This body holds a surgical instrument together, clicks by hand into a robot's collar and insulates the shaft from it. Below its rim, the collar offers a 50 mm bore, a 5 mm key pin at 5 mm, two opposite windows 16 mm wide whose upper edges lie at 31 mm, and a connector 15.5 mm out whose plug seats at 16 mm; above the rim, a motor drive with a 50 mm pilot, two plugs 15.5 mm out, a 4 mm guide pin 19 mm out that ends 3 mm below the rim, and an M56 x 1.5 union nut seats at 28 mm. The body carries the 10 mm shaft, a seal, a rope guide of 18 mm, and three winches 16 mm out, each on two bearings (5 x 11 x 5 mm) whose outer faces lie 8 mm above and 16 mm below the rim, with up to 145 N of rope pull 5.4 mm above the upper one; it is sterilised cold, and eight are made yearly.

Insulation, spring catches and bearing seats in one body point to a plastic that bends well and machines cleanly. Cold sterilising allows acetal, turned and then milled.

A 49.9 mm spigot fits the collar, with a keyway for its pin. Two prongs, 10 mm wide and 2 mm thick, reach down to the windows. They bend by 0.7 mm over 15 mm, a strain of 3 × 2 × 0.7 / (2 × 15²) = 0.9 %, and spring out under the windows' edges.

The shaft is pressed 16 mm deep. Above it the bore widens in steps for seal and rope guide, up to an open pocket of 47 mm where the winches can be reached.

Each winch has its bearings at the two ends of a 24 mm deep bore. The rope loads the upper one with about 205 N, or 3.7 MPa on the plastic.

The neck has the M56 x 1.5 thread outside and the drive's pilot bore inside. Threaded holes take the connectors, and a plain one, 4.1 mm wide and 12 mm deep, takes the drive's guide pin.

The model, in FreeCAD:

```python
"""Instrument base. The exchangeable tool's body: it carries shaft, seal and capstans, and insulates them from arm and drive. Tools are sterilised cold; the drive is draped with the arm.
The origin lies on the shaft's axis, 76 mm below the collar's rim, and z points up to the drive."""

import math
import FreeCAD as App
import Part
from FreeCAD import Vector

LEAD_IN = 0.5  # lead-in chamfers of milled seats and pockets
PRESS = 0.06  # a pressed shaft is so much over its hole
BEARINGS = {"685": (5, 11, 5, 1.9)}  # bore, outside, width, grams
COLLAR_D = 56
COLLAR_BORE = 50
TOOL_FACE = 76
CAN_D = 64
BAND_AT = 96
SPIGOT_AT = 60
SHAFT_D = 10
SHAFT_TOP = 76
TOOL_KEY, PRONG = dict(d=5, length=6, z=71), dict(width=10, thick=2, tip=36, catch=45, barb=0.7)  # the quick coupling in the collar
JACK = dict(thread=8, pitch=1, screwed=3)  # blind-mate connectors
TOOL_LEAD, GAUGE_JACK, DRIVE_KEY, DRIVE_KEY_PIN = (15.5, 60), (15.5, 180), (19, 300), (4, 40)  # radius and angle, and the pin's diameter and length
GUIDE_BORE = 7
GUIDE_D = 18
GUIDE_AT = 80
BASE_FLOOR = 84
SEAL, SEAL_SQUEEZE = (9.5, 3), 0.5
NECK_THREAD = (56, 1.5)
NECK_TOP = 104
BASE_POCKET = 47
DRIVE_PILOT = (50, 2)
TOOL_MOTOR_R = 16
TOOL_MOTOR_FACE = 113


def polar(r, angle, z):
    return Vector(r * math.cos(math.radians(angle)), r * math.sin(math.radians(angle)), z)


def turned(points):
    """A section of (radius, z) points, revolved about the z axis."""
    corners = [Vector(r, 0, z) for r, z in points]
    face = Part.Face(Part.makePolygon(corners + corners[:1]))
    return face.revolve(Vector(0, 0, 0), Vector(0, 0, 1), 360)


def half_section(start, outside, inside, edge):
    """The section of a turned piece: from start, each (diameter, end) of the outside and of the bore, with the outer corners chamfered."""
    def steps(rows):
        return [(d / 2, z) for (d, end), begin in zip(rows, [start, *(z for _, z in rows)]) for z in (begin, end)]
    corners = [Vector(r, z, 0) for r, z in steps(outside) + steps(inside)[::-1]]
    points = []
    for before, at, after in zip(corners[-1:] + corners, corners, corners[1:] + corners[:1]):
        size = min(edge, (at - before).Length / 3, (after - at).Length / 3)
        if size > 0.1 and (at - before).cross(after - at).z > 0:
            points += [at + (before - at).normalize() * size, at + (after - at).normalize() * size]
        else:
            points.append(at)
    return [(p.x, p.y) for p in points]


def drilled(at, way, d, depth):
    """A hole into a face that looks up (way 1) or down (way -1)."""
    return [Part.makeCylinder(d / 2, depth, at, Vector(0, 0, -way))]


def bored(at, way, d, depth):
    """A seat with its lead-in."""
    lead_in = Part.makeCone(d / 2 + LEAD_IN, d / 2 - LEAD_IN, 2 * LEAD_IN, at, Vector(0, 0, -way))
    return drilled(at, way, d, depth) + [lead_in]


SPIGOT_D = COLLAR_BORE - 0.1
JACK_TAPPED, KEYWAY_FLOOR = JACK["screwed"] + 2, COLLAR_D / 2 - TOOL_KEY["length"] - 0.5


def prong_section():
    """A prong bends by its barb's height under 9 N, at 1 % of strain."""
    face, barb = SPIGOT_D / 2 - LEAD_IN, COLLAR_BORE / 2 + PRONG["barb"]
    inner, tip, catch = face - PRONG["thick"], PRONG["tip"], PRONG["catch"]
    return [(inner, SPIGOT_AT), (inner, tip), (face, tip), (barb, catch - 2), (barb, catch - 0.1), (face, catch - 0.1), (face, SPIGOT_AT)]


def keyway():
    """A round-ended slot, flared at the spigot's end."""
    half, end = (TOOL_KEY["d"] + 0.05) / 2, TOOL_KEY["z"] + 0.5
    mouth = TOOL_KEY["d"] / 2 + 1
    flare_end = SPIGOT_AT - 1 + 4 * (mouth - half)  # the flare's sides slope 1 in 4
    outline = [(half, end), (half, flare_end), (mouth, SPIGOT_AT - 1), (-mouth, SPIGOT_AT - 1), (-half, flare_end), (-half, end)]
    points = [Vector(-KEYWAY_FLOOR, y, z) for y, z in outline]
    arc = Part.Arc(points[-1], Vector(-KEYWAY_FLOOR, 0, end + half), points[0]).toShape()
    return Part.Face(Part.Wire(Part.makePolygon(points).Edges + [arc])).extrude(Vector(-5, 0, 0))


(thread, pitch), (_, seat, width, _), seal_seat = NECK_THREAD, BEARINGS["685"], GUIDE_AT - SEAL[1] + SEAL_SQUEEZE

body = turned(half_section(
    SPIGOT_AT,
    [(SPIGOT_D, TOOL_FACE), (CAN_D, BAND_AT), (thread - 1.6 * pitch, BAND_AT + 2.5), (thread, NECK_TOP)],
    [(GUIDE_BORE + 0.6, seal_seat), (SEAL[0], GUIDE_AT), (GUIDE_D, BASE_FLOOR), (BASE_POCKET, NECK_TOP - DRIVE_PILOT[1]), (DRIVE_PILOT[0], NECK_TOP)],
    LEAD_IN))
prongs = turned(prong_section()).common(
    Part.makeBox(PRONG["width"], 2 * COLLAR_D, 2 * TOOL_FACE, Vector(-PRONG["width"] / 2, -COLLAR_D, -TOOL_FACE)))
base = body.fuse(prongs).removeSplitter()

cuts = [keyway()]

# the plug's thread, with a way up to the floor
lead = polar(*TOOL_LEAD, SPIGOT_AT)
cuts += drilled(lead, -1, JACK["thread"], JACK_TAPPED)
cuts += drilled(lead, -1, JACK["thread"] - JACK["pitch"], BASE_FLOOR - SPIGOT_AT)

# the shaft's seat
cuts += bored(Vector(0, 0, SPIGOT_AT), -1, SHAFT_D - PRESS, SHAFT_TOP - SPIGOT_AT)

# bearing seats at both ends of the capstans' holes
for angle in (0, 120, 240):
    for z, way in ((BASE_FLOOR, 1), (SPIGOT_AT, -1)):
        cuts += bored(polar(TOOL_MOTOR_R, angle, z), way, seat - 0.05, width)
    cuts += drilled(polar(TOOL_MOTOR_R, angle, BASE_FLOOR), 1, seat - 2, BASE_FLOOR - SPIGOT_AT)

# jacks in the floor
for spot in (TOOL_LEAD, GAUGE_JACK):
    cuts += drilled(polar(*spot, BASE_FLOOR), 1, JACK["thread"], JACK_TAPPED)
cuts += drilled(polar(*GAUGE_JACK, BASE_FLOOR), 1, JACK["thread"] - JACK["pitch"], JACK_TAPPED + 2)

# the drive key's hole
cuts += bored(polar(*DRIVE_KEY, BASE_FLOOR), 1, DRIVE_KEY_PIN[0] + 0.1, BASE_FLOOR - TOOL_MOTOR_FACE + DRIVE_KEY_PIN[1] + 1)

for tool in cuts:
    base = base.cut(tool)

result = base.removeSplitter()
Part.show(result)
```
